A water tank is worked under a vacuum of up to 8 kPa, and this part closes the gap round its removable lid. The tank's mouth measures 145 × 156 mm inside with 14 mm corner radii; the lid's skirt, concentric with it, measures 139.4 × 150.4 mm with 11.2 mm corner radii and reaches 5 mm down from the lid's underside. The owner opens the lid to fill or rinse the tank, so the part must stay on the skirt and recover each time. Two tanks in each product make 600,000 a year.

The gap is (145 − 139.4)/2 = 2.8 mm all round, and the vacuum is low. A soft ring can seal that without a strong latch.

I cut it from soft closed-cell EPDM foam sheet; open-cell foam would let air and water through, and the tank would lose its vacuum. The outline is flat, so a steel-rule die is enough and no mould is needed.

The ring is 4 mm wide, so the gap squeezes it by 1.2 mm, or 30%. That takes up moulding errors in both walls. Its outside is 147.4 × 158.4 mm. Its inside matches the skirt, where it is glued. At 4 mm thick it stays 1 mm short of the skirt's lower edge, which leads it into the mouth.

The model, in FreeCAD:

```python
"""Tank seal."""

import FreeCAD as App
import Part
from FreeCAD import Vector

WALL = 2
FOAM_W, FOAM_T, FOAM_SQUEEZE = 4, 4, 1.2        # rings that seal a lid in its mouth
TANK_SIZE = (149, 160)


def oblong(w, h, r):
    x, y = w / 2, h / 2
    up = Vector(0, 0, 1)
    return Part.Face(Part.Wire([
        Part.makeLine(Vector(r - x, -y, 0), Vector(x - r, -y, 0)),
        Part.makeCircle(r, Vector(x - r, r - y, 0), up, 270, 360),
        Part.makeLine(Vector(x, r - y, 0), Vector(x, y - r, 0)),
        Part.makeCircle(r, Vector(x - r, y - r, 0), up, 0, 90),
        Part.makeLine(Vector(x - r, y, 0), Vector(r - x, y, 0)),
        Part.makeCircle(r, Vector(r - x, y - r, 0), up, 90, 180),
        Part.makeLine(Vector(-x, y - r, 0), Vector(-x, r - y, 0)),
        Part.makeCircle(r, Vector(r - x, r - y, 0), up, 180, 270),
    ]))


def plate(sketch, start, end):
    return sketch.translated(Vector(0, 0, start)).extrude(Vector(0, 0, end - start))


def spigot(wall):
    return wall + FOAM_W - FOAM_SQUEEZE


def tank_mouth(less):
    return oblong(TANK_SIZE[0] - 2 * less, TANK_SIZE[1] - 2 * less, r=16 - less)


outer = plate(tank_mouth(WALL - FOAM_SQUEEZE), 0, FOAM_T)
inner = plate(tank_mouth(spigot(WALL)), 0, FOAM_T)
ring = outer.cut(inner)

result = ring
Part.show(result)
```
